- We need 2,000 a year of the driven lower roll for a hand-cranked slip roll. With the top roll it grips sheet 300 mm wide, or wire of 1, 2, 3, 4 and 5 mm.
- x = 0 at mid-roll, positive toward the crank; mm.
- Top roll: 30 diameter, axis 30 above when closed. Its grooves are 6, 5, 4, 3, 2 wide and 3, 2.5, 2, 1.5, 0.6 deep, centred at x 146, 136.5, 128, 120.5, 114.
- Two bushes: bore 15.03, x ±160.25 to ±172.25; their inner faces take end thrust.
- Gear: bore 12, x −179.75 to −197.75; key 4 × 4 × 14; clip 1.1 thick for a 9 mm groove.
- Crank: bore 15, x 180.75 to 209.75; key 5 × 5 × 20.
- Guard wall: x −211.8.
- Loads: 5,400 N down, spread over 300 mm; 14 N m from the crank; 30 rpm.
- Dry, unheated workshop, oily wipe.

The top roll's radius and the 30 mm between axes leave 15 mm, so this roll is 30 in diameter. Its body is 320 long, which gives 0.5 mm of end float between the bushes.

Bending at the middle is 2,700 × (166 − 75) = 246 N m, or 93 MPa, which C45 carries easily. The roll is turned, then ground between centres, so that body and journals share one axis. A relief at each shoulder lets the wheel run out.

The grooves match the top roll's widths and are 1.8, 1.3, 0.8, 0.3 and 0.2 deep. Each pair is then 0.2 mm shallower than its wire, so the wire is gripped. They leave 273 mm plain; wider sheet crosses them.

The journals are 14.95. Their 0.08 mm of play lets them tilt as the roll bows. On the right this diameter runs on to carry the crank. On the left it stops at x −179.75, as the gear's shoulder. Both keyseats lie on one side, so they can be milled in one clamping.

CAD program (build123d, mm):

```python
"""Lower roll. Its origin is at mid-roll, and z runs along it toward the crank: the brief's x."""

from math import radians, tan
from build123d import *

TAP_DRILL = {5: 4.2, 6: 5, 8: 6.8}
DRILL_POINT = 118
EDGE = 0.5  # chamfer on turned ends
ROLL_D = 30
ROLL_L = 320
END_GAP = 0.75  # between shoulder and plate: room for the top roll to swing and the rear roll to tilt
RUNNING_PLAY = 0.05  # off the journals, which tilt in their bushes as the rolls bow
JOURNAL_D = 15
WIRES = (5, 4, 3, 2, 1)
GROOVE_WIDTHS = [wire + 1 for wire in WIRES]
TOP_GROOVE_DEPTHS = (3, 2.5, 2, 1.5, 0.6)  # half round, but for the finest, which at that depth would swallow its wire
WIRE_GRIP = 0.2  # each wire holds the rolls so far apart, so that the pinch screws bear on it
LOWER_GROOVE_DEPTHS = [wire - WIRE_GRIP - depth for wire, depth in zip(WIRES, TOP_GROOVE_DEPTHS)]
GROOVE_LAND = 4
GROOVE_MARGIN = 11  # from the right shoulder to the first groove
CENTRE_HOLE_D, CENTRE_ANGLE = 4, 60  # for turning and grinding between centres
RELIEF_W, RELIEF_DEPTH = 1.3, 0.2  # grinding relief at each shoulder
PLATE_T = 15
SPAN = ROLL_L + 2 * END_GAP
PLATE_X = (SPAN + PLATE_T) / 2
OUTER_X = SPAN / 2 + PLATE_T
BUSH_FLOAT = 0.25  # at each end of the top roll's right bush
LONG_BUSH_START = ROLL_L / 2 + BUSH_FLOAT  # inner end of the top roll's right bush
LONG_BUSH_LAND = 2 * (PLATE_X - LONG_BUSH_START)
END_SCREW_M = 6
END_TAP_DEPTH, END_DRILL_DEPTH, END_CENTRE_D = 11, 14, 8  # the top roll's right centre hole is tapped for it
GEAR_W, GEAR_BORE = 18, 12
GEAR_KEY, GEAR_KEY_L = 4, 14
KEYSEAT_DEPTH = {4: 2.5, 5: 3.0}
SEAT_PLAY = 0.02
CLIP_GROOVE_D = 9
CLIP_GROOVE_W = 1.15
CLIP_LAND = 2.5
GEAR_GAP = 4  # from the left plate
GEAR_FLOAT = 0.2  # between gear and clip
GEAR_X = -OUTER_X - GEAR_GAP  # the shoulder that the gear sits against
GEAR_KEY_X = GEAR_X - GEAR_W / 2
CLIP_X = GEAR_X - GEAR_W - GEAR_FLOAT
HUB_L = 29
HUB_GAP = 5
CRANK_KEY, CRANK_KEY_L = 5, 20
CRANK_X = OUTER_X + HUB_GAP + HUB_L  # outer face of hub and arm
CRANK_KEY_X = CRANK_X - HUB_L / 2
GEARED_END = [(JOURNAL_D - RUNNING_PLAY, -GEAR_X), (GEAR_BORE - SEAT_PLAY, CLIP_GROOVE_W + CLIP_LAND - CLIP_X)]
CRANK_END = [(JOURNAL_D - RUNNING_PLAY, CRANK_X)]
FREE_END = [(JOURNAL_D - RUNNING_PLAY, LONG_BUSH_START + LONG_BUSH_LAND + BUSH_FLOAT)]
GEAR_KEYSEAT = (GEAR_BORE, GEAR_KEY, GEAR_KEY_L, GEAR_KEY_X)
CRANK_KEYSEAT = (JOURNAL_D, CRANK_KEY, CRANK_KEY_L, CRANK_KEY_X)


def half_section(points, rounds=()):
    """Half the section of a turned piece, through (radius, z); rounds lists (corner, radius)."""
    with BuildSketch(Plane.XZ) as section:
        with BuildLine():
            Polyline(points, close=True)
        make_face()
        for corner, radius in rounds:
            fillet(section.vertices().sort_by_distance((*corner, 0))[0], radius)
    return section.sketch


def blind_thread(size, tap_depth, drill_depth):
    """The room of a blind tapped hole, from z = 0 down."""
    core = TAP_DRILL[size] / 2
    point = core / tan(radians(DRILL_POINT / 2))
    with BuildPart() as hole:
        revolve(half_section([(0, 0), (size / 2, 0), (size / 2, -tap_depth), (core, -tap_depth),
                              (core, -drill_depth), (0, -drill_depth - point)]), Axis.Z)
    return hole.part


def keyseat(shaft_d, key, length, z):
    """The floor of a DIN 6885 keyseat on the +x side of a shaft."""
    with BuildSketch(Plane.YZ.offset(shaft_d / 2 - KEYSEAT_DEPTH[key])) as floor:
        with Locations((0, z)):
            SlotOverall(length, key, rotation=90)
    return floor.sketch


def wire_grooves(depths):
    """(z, depth, radius of the arc) of each groove."""
    return [(ROLL_L / 2 - GROOVE_MARGIN - sum(GROOVE_WIDTHS[:k]) - k * GROOVE_LAND - width / 2, depth, depth / 2 + width ** 2 / 8 / depth)
            for k, (width, depth) in enumerate(zip(GROOVE_WIDTHS, depths))]


def end_profile(shoulder, steps):
    """From the roll's body outward: each shoulder with its chamfer and relief, then the tip with its centre hole."""
    points, r = [], ROLL_D / 2
    for d, end in steps:
        points += [(r, shoulder - EDGE), (r - EDGE, shoulder), (d / 2 - RELIEF_DEPTH, shoulder),
                   (d / 2 - RELIEF_DEPTH, shoulder + RELIEF_W), (d / 2, shoulder + RELIEF_W)]
        r, shoulder = d / 2, end
    return [*points, (r, shoulder - EDGE), (r - EDGE, shoulder), (CENTRE_HOLE_D / 2, shoulder),
            (0, shoulder - CENTRE_HOLE_D / 2 / tan(radians(CENTRE_ANGLE / 2)))]


length = ROLL_L
left_end = GEARED_END
right_end = CRANK_END
grooves = wire_grooves(LOWER_GROOVE_DEPTHS)
keyseats = [GEAR_KEYSEAT, CRANK_KEYSEAT]

with BuildPart() as body:
    revolve(half_section([(r, -z) for r, z in reversed(end_profile(length / 2, left_end))] + end_profile(length / 2, right_end)), Axis.Z)
    for z, depth, radius in grooves:
        with Locations((0, 0, z)):
            Torus(ROLL_D / 2 - depth + radius, radius, mode=Mode.SUBTRACT)
    for shaft_d, key, key_l, z in keyseats:
        extrude(keyseat(shaft_d, key, key_l, z), key, mode=Mode.SUBTRACT)
    if left_end is GEARED_END:
        # Groove of the gear's clip
        with BuildSketch(Plane.XY.offset(CLIP_X)):
            Circle(GEAR_BORE / 2)
            Circle(CLIP_GROOVE_D / 2, mode=Mode.SUBTRACT)
        extrude(amount=-CLIP_GROOVE_W, mode=Mode.SUBTRACT)
    if right_end is FREE_END:
        # Tapped centre hole for the end screw
        with Locations((0, 0, right_end[-1][1])):
            add(blind_thread(END_SCREW_M, END_TAP_DEPTH, END_DRILL_DEPTH), mode=Mode.SUBTRACT)
            Cone(0, END_CENTRE_D / 2, END_CENTRE_D / 2 / tan(radians(CENTRE_ANGLE / 2)),
                 align=(Align.CENTER, Align.CENTER, Align.MAX), mode=Mode.SUBTRACT)

result = body.part
```
